Please close the window in our lift frame from behind, so that a hand at the front cannot reach through to the brake and the column.

Heights are from the middle pair of fixing threads, depths from the frame's back face:
- The window is 125 mm wide and runs from 128 mm below to 127 mm above.
- The frame has M3 threads 67.5 mm either side of the middle, at 0 and ±133 mm.
- Guide blocks sit on the same face, their tops 147 mm below.
- As the frame descends, two fixed rails pass 5 mm behind the face, from 71.5 mm outward on each side. The column between them is 11 mm behind it.

The part travels with the table, and every gram is lifted by the drive. It is wiped with diluted isopropanol in filtered air at 23 °C. Quantity: 150 a year.

With rails passing 5 mm behind the frame and all weight being lifted, this should be a thin flat sheet. It is stainless 304, 1 mm thick, laser-cut, and needs no coating to stand wiping. At 144 × 275 mm it weighs 39,600 mm³ × 0.0079 g/mm³ = 313 g; another half millimetre would add 0.16 kg to the lift.

The sheet laps over the window's edges by at least 9.5 mm all round. Its lower edge stays about 10 mm above the guide blocks.

Six M3 button-head screws hold it, three down each side, so the long edges are also held in the middle. Sheet and heads together stand 2.65 mm behind the frame, within the 5 mm to the rails. The holes are 3.4 mm and the corners are rounded to 2 mm.

CAD program (CadQuery, mm):

```python
"""Shield. Closes the frame's window from behind."""

import cadquery as cq

SIDES = (-1, 1)
CLEARANCE = {3: 3.4, 4: 4.5, 5: 5.5, 6: 6.6}
thin_sheet = 1
corner_r = 2
shield_x, shield_zs, shield_rim = 67.5, (432, 565, 698), 4.5

result = (
    cq.Workplane("XZ")
    .rect(2 * (shield_x + shield_rim), shield_zs[-1] - shield_zs[0] + 2 * shield_rim)
    .extrude(-thin_sheet)
    .edges("|Y")
    .fillet(corner_r)
    .faces(">Y")
    .workplane(origin=(0, thin_sheet, 0))
    .pushPoints([(s * shield_x, z - shield_zs[1]) for s in SIDES for z in shield_zs])
    .hole(CLEARANCE[3])
)
```
